A battery's vent plug screws into a neck on the lid, and the joint between them must be gas-tight, since hydrogen leaking there would bypass the flame arrester in the plug. The neck's top face is a flat ring from 32 to 38.2 mm across; the plug has a flat underside 46 mm across and a 32 x 2 mm threaded stem, plain for the first 1.5 mm under that face. Nothing else stops the plug or keeps it from working loose, and the seal has to come away with the plug when the keeper unscrews it for rinsing, in a room where acid mist settles on everything. Plan on 20,000 a year.

The seal has three duties: close the joint, hold the plug by friction, and stay on the plug when it comes out. A flat ring does all three, and it is cut with a rule die from 3 mm EPDM sheet, a rubber that stands dilute sulphuric acid.

The bore is 30.5 mm on a 32 mm stem, so the ring is stretched by 1.5 / 30.5 = 5% and grips. A bore of 32 mm or more could let it drop off in the aisle or stay behind on the neck.

The outside is 38.5 mm, which covers the whole of the neck's face and stays well inside the plug's 46 mm. Squeezed by 0.5 mm, the rubber is compressed 17%. On a 2 mm pitch that takes a quarter turn after first contact.

CAD program (build123d, mm):

```python
"""Vent washer. Stretched over the vent's stem, so that it comes out with the plug."""

from math import radians, tan
from build123d import *

DRAFT = 1
NECK_D = 38.5
WASHER_T = 3
WASHER_BORE = 30.5
ON_BASE = (Align.CENTER, Align.CENTER, Align.MIN)


def lean(height, angle=DRAFT):
    """How far a drafted wall moves in over its height."""
    return abs(height) * tan(radians(angle))


def boss(d, z, h, draft=DRAFT, at=((0, 0),), mode=Mode.ADD, end_d=None):
    """A round boss or hole, d across at z, that narrows over h (downward if negative)."""
    end_d = d - 2 * lean(h, draft) if end_d is None else end_d
    with Locations(*[Location((x, y, z), (180 if h < 0 else 0, 0, 0)) for x, y in at]):
        if end_d == d:
            Cylinder(d / 2, abs(h), align=ON_BASE, mode=mode)
        else:
            Cone(d / 2, end_d / 2, abs(h), align=ON_BASE, mode=mode)


with BuildPart() as washer:
    boss(NECK_D, 0, WASHER_T, 0)
    Hole(WASHER_BORE / 2)

result = washer.part
```
